Underside of a drone's left wing, from the joint to the round tip. It meets the upper skin on the chord plane. Datum: x outward from the aircraft's centre, y forward; mm.

- Inner face, smooth through x 470/720/1000/1360/2250: leading edge −118/−187/−272/−387/−700; trailing edge −812/−711/−653/−706/−909; depth 35/25/16/12.5/8.5, NACA four-digit form; extra swell at 80 % chord 16/12/6/0/0.
- Elevon between x 1359 and 2050; its space reaches forward to y −625.5 inboard and −787.6 outboard.
- Servo cover 79 × 63, corners R11.6, centred at (1617, −629), turned 13° with the elevon's sweep.
- Tip light: Ø5.9 stem at (2215, −772).
- Water from a pocket above collects at (484, −432).
- Ribs and webs are bonded inside. Over the inner wing the webs, of 4 mm foam, are 48 apart, and sun and gusts press the skin there with 4 MPa.
- Rain. 100 a year.

A skin nearly 1.8 m long, at 100 a year, suits vacuum forming in PC-ABS over a single-sided tool. The tool shapes the inner face, which is where ribs and webs must fit.

The sheet ends up 1.1 mm thick. The foam webs hold its edges in place but hardly keep them from turning, so the edges count as hinged. Between webs 48 mm apart it then buckles at about 4 × 0.93 × 2,200 × (1.1 / 48)² = 4.3 MPa, above the 4 MPa asked. A sheet of 0.9 mm would buckle at 4 × 0.93 × 2,200 × (0.9 / 48)² = 2.9 MPa, more than a quarter short. The servo cover has to lie flush with this thicker skin, so its designer is asked to move its outer face out by 0.2 mm.

The elevon's notch and the servo's well, 80 × 64 mm, are formed with walls that rise to the chord plane. These walls stiffen the openings, and at the notch they give the upper skin an edge to meet. They lean 4° so that the skin leaves the tool, and their mouths are rounded to 5 mm on the tool so that the sheet doesn't thin at a sharp edge.

Two holes are drilled afterwards: 6.2 mm for the tip light, and a 4 mm drain beside the wing root.

The model, in FreeCAD:

```python
"""Left lower skin. The right one is drawn and then mirrored, as is its tool, so x outward is negative here. z is up from the chord plane."""

import math
import FreeCAD as App
import Part
from FreeCAD import Vector

STATIONS = [
    (0, -32, -899, 87, 42, 20),
    (235, -68, -879, 85, 40, 19),
    (470, -118, -812, 78, 35, 16),
    (720, -187, -711, 54, 25, 12),
    (860, -228, -671, 42, 20, 9),
    (1000, -272, -653, 33, 16, 6),
    (1180, -328, -669, 27, 13.5, 3),
    (1360, -387, -706, 24, 12.5, 0),
    (1800, -540, -806, 18, 10.5, 0),
    (2250, -700, -909, 12, 8.5, 0),
]
TIP_X, TIP_R, TIP_ANGLE = 2250, 100, 32
SEAM_X, FIN_T = 467, 3
WING_X = SEAM_X + FIN_T
TRAILING_LAND, TRAILING_SLOPE, TRAILING_RUN = 1, 0.45, 3
CHORD_STEPS = [k / 24 for k in range(-6, 23)] + [0.94, 0.955, 0.967, 0.976, 0.983, 0.989, 0.994, 0.998, 1.002, 1.006, 1.011, 1.017, 1.025, 1.035]
BOTTOM_SKIN = 1.1  # between two foam webs it buckles at 4.3 MPa, where sun and gusts ask 4
TRIM = 0.09
FIT = 0.1
DRAFT, EDGE_R = 4, 5
ELEVON_X0 = 1359
ELEVON_X1 = 2050
HINGE_Y, HINGE_Z, HINGE_SWEEP = -636, 3, 13
ELEVON_NOSE = (9, 6.5)
COVE_GAP = 1.2
NOTCH_R = 4
HORN_AT = 262
LINK_L = 56
WELL_W = 80
WELL_L = 64
WELL_R = 12
WELL_SHIFT = 12
SERVO_MID = 9
DRAIN_AT, DRAIN_D = (484, -432), 4  # rain that gets into the pocket runs down its leads' holes, and out through the lower skin
LIGHT_AT = (2215, -772)
LIGHT_D = 6


def faired(column):
    """A natural cubic spline through one column of the stations, alike on both sides."""
    rows = [(-r[0], r[column]) for r in STATIONS[:0:-1]] + [(r[0], r[column]) for r in STATIONS]
    xs, ys = zip(*rows)
    steps = [b - a for a, b in zip(xs, xs[1:])]
    bends = [0.0] * len(xs)
    for _ in range(60):
        for i in range(1, len(xs) - 1):
            turn = (ys[i + 1] - ys[i]) / steps[i] - (ys[i] - ys[i - 1]) / steps[i - 1]
            bends[i] = (6 * turn - steps[i - 1] * bends[i - 1] - steps[i] * bends[i + 1]) / (2 * (steps[i - 1] + steps[i]))

    def value(x):
        i = min(max(sum(s <= x for s in xs) - 1, 0), len(steps) - 1)
        b = (x - xs[i]) / steps[i]
        a = 1 - b
        return a * ys[i] + b * ys[i + 1] + ((a ** 3 - a) * bends[i] + (b ** 3 - b) * bends[i + 1]) * steps[i] ** 2 / 6
    return value


leading = faired(1)
trailing = faired(2)
depth = faired(4)
tail_swell = faired(5)


def aerofoil(x, u, out=0.0):
    """y and z at the share u * u of the chord (NACA four-digit thickness), lying "out" outside the skin's inner face."""
    high, chord, a = depth(x), leading(x) - trailing(x), u
    if u < 0:
        return leading(x) + out, -2.969 * high * u
    z = high * (2.969 * a - 1.26 * a ** 2 - 3.516 * a ** 4 + 2.843 * a ** 6 - 1.036 * a ** 8) + TRAILING_LAND * a * a
    rise = high * (2.969 - 2.52 * a - 14.064 * a ** 3 + 17.058 * a ** 5 - 8.288 * a ** 7) + 2 * TRAILING_LAND * a
    swell = tail_swell(x) / (0.8 ** 4 * 0.2)
    z, rise = z + swell * (a ** 8 - a ** 10), rise + swell * (8 * a ** 7 - 10 * a ** 9)
    past = math.exp(chord * (a * a - 1) / TRAILING_RUN)
    z, rise = z - TRAILING_SLOPE * TRAILING_RUN * math.log(1 + past), rise - TRAILING_SLOPE * 2 * a * chord * past / (1 + past)
    run = math.hypot(rise, 2 * a * chord)
    return leading(x) - chord * a * a + out * rise / run, -(z + out * 2 * a * chord / run)


def skin_z(x, y, out=0.0):
    low, high = 0.0, 1.0
    for _ in range(30):
        u = (low + high) / 2
        low, high = (u, high) if aerofoil(x, u, out)[0] > y else (low, u)
    return aerofoil(x, u, out)[1]


def section(x, out):
    """The lower side of the aerofoil, run on past the parting: straight at the nose, rolled off at the tail."""
    points = [Vector(x, *aerofoil(x, u, out)) for u in CHORD_STEPS]
    corners = [points[-1], Vector(x, points[-1].y - 10, 80 + out), Vector(x, points[0].y - 20, 80 + out), points[0]]
    curve = Part.BSplineCurve()
    curve.interpolate(Points=points, Parameters=CHORD_STEPS)
    return Part.Wire([curve.toShape()] + [Part.LineSegment(a, b).toShape() for a, b in zip(corners, corners[1:])])


def wing_loft(out):
    return Part.makeLoft([section(x, out) for x in range(WING_X - 20, TIP_X + 40, 65)], True, False, False, 8)


def pos(x, y, z, turn=0.0):
    return App.Placement(Vector(x, y, z), App.Rotation(Vector(0, 0, 1), turn))


HINGE = pos(ELEVON_X0, HINGE_Y, HINGE_Z, -HINGE_SWEEP)
HINGE_L = (ELEVON_X1 - ELEVON_X0) / math.cos(math.radians(HINGE_SWEEP))
WELL = HINGE * pos(HORN_AT - WELL_SHIFT, LINK_L + SERVO_MID, -HINGE_Z)
COVE = HINGE * pos(0, ELEVON_NOSE[0] + COVE_GAP, -HINGE_Z, -math.degrees(math.atan((ELEVON_NOSE[0] - ELEVON_NOSE[1]) / HINGE_L)))


def cove_y(x, ahead=0.0):
    a, b = COVE.multVec(Vector(0, ahead, 0)), COVE.multVec(Vector(HINGE_L, ahead, 0))
    return a.y + (b.y - a.y) * (x - a.x) / (b.x - a.x)


def notch_centres():
    """The centres of the notch's corner arcs, counterclockwise."""
    x0, x1 = ELEVON_X0 + NOTCH_R, ELEVON_X1 - NOTCH_R
    return [
        Vector(x0, -1000 + NOTCH_R, 0),
        Vector(x1, -1000 + NOTCH_R, 0),
        Vector(x1, cove_y(x1, -NOTCH_R), 0),
        Vector(x0, cove_y(x0, -NOTCH_R), 0),
    ]


def well_centres():
    """The centres of the well's corner arcs, counterclockwise."""
    x, y = WELL_W / 2 - WELL_R, WELL_L / 2 - WELL_R
    return [WELL.multVec(Vector(*p, 0)) for p in ((-x, -y), (x, -y), (x, y), (-x, y))]


def outline(centres, radius, z):
    """A rounded outline at height z, from the centres and the radius of its corners."""
    centres = [Vector(c.x, c.y, z) for c in centres]
    following = centres[1:] + centres[:1]
    normals = [(b - a).normalize().cross(Vector(0, 0, 1)) for a, b in zip(centres, following)]
    edges = []
    for i, (c, after) in enumerate(zip(centres, following)):
        middle = (normals[i - 1] + normals[i]).normalize()
        edges.append(Part.Arc(c + normals[i - 1] * radius, c + middle * radius, c + normals[i] * radius).toShape())
        edges.append(Part.LineSegment(c + normals[i] * radius, after + normals[i] * radius).toShape())
    return Part.Wire(edges)


def drafted(centres, radius):
    """What a hollow of the skin takes away: it has the outline on the chord plane, and widens outward."""
    slope = math.tan(math.radians(DRAFT))
    return Part.makeLoft([outline(centres, radius - z * slope, z) for z in (10, -50)], True, True)


def edges_on_skin(edges, centres, radius, out):
    """The mouth of a hollow."""
    reach = radius + 5
    x0, x1 = min(c.x for c in centres) - reach, max(c.x for c in centres) + reach
    y0, y1 = min(c.y for c in centres) - reach, max(c.y for c in centres) + reach
    mouth = []
    for e in edges:
        m = e.valueAt(e.getParameterByLength(e.Length / 2))
        if x0 < m.x < x1 and max(y0, trailing(m.x) + 3) < m.y < y1 and abs(m.z - skin_z(m.x, m.y, out)) < 0.05:
            mouth.append(e)
    return mouth


def wing_form(out):
    """The right wing below the level, with the elevon's notch, the round tip and the servo's well. With out = 0 it is the forming tool."""
    grow = BOTTOM_SKIN - out
    part = wing_loft(out).common(Part.makeBox(TIP_X + 100, 1000, 204.5, Vector(0, -1000, -200)))
    for centres, radius in ((notch_centres(), NOTCH_R + grow), (well_centres(), WELL_R + grow)):
        part = part.cut(drafted(centres, radius))
        part = part.makeFillet(EDGE_R + out, edges_on_skin(part.Edges, centres, radius, out))
    start = WING_X + TRIM
    part = part.common(Part.makeBox(TIP_X + 100 - start, 1000, 200 - TRIM, Vector(start, -1000, -200)))
    x = TIP_X - TIP_R * math.sin(math.radians(TIP_ANGLE))
    z = TIP_R * math.cos(math.radians(TIP_ANGLE))
    height = 130 + 2 * TIP_R
    beyond = Part.makeBox(200, 1000, height, Vector(x, -1000, z - height / 2))
    tip = Part.makeCylinder(TIP_R - grow, 1000, Vector(x, 0, z), Vector(0, -1, 0))
    return part.cut(beyond.cut(tip))


def make_right_lower_skin():
    skin = wing_form(BOTTOM_SKIN).cut(wing_form(0))
    skin = skin.cut(Part.makeCylinder(LIGHT_D / 2 + FIT, 20, Vector(*LIGHT_AT, -20)))
    return skin.cut(Part.makeCylinder(DRAIN_D / 2, 50, Vector(*DRAIN_AT, -50)))


piece = make_right_lower_skin()

result = piece.mirror(Vector(0, 0, 0), Vector(1, 0, 0))
Part.show(result)
```
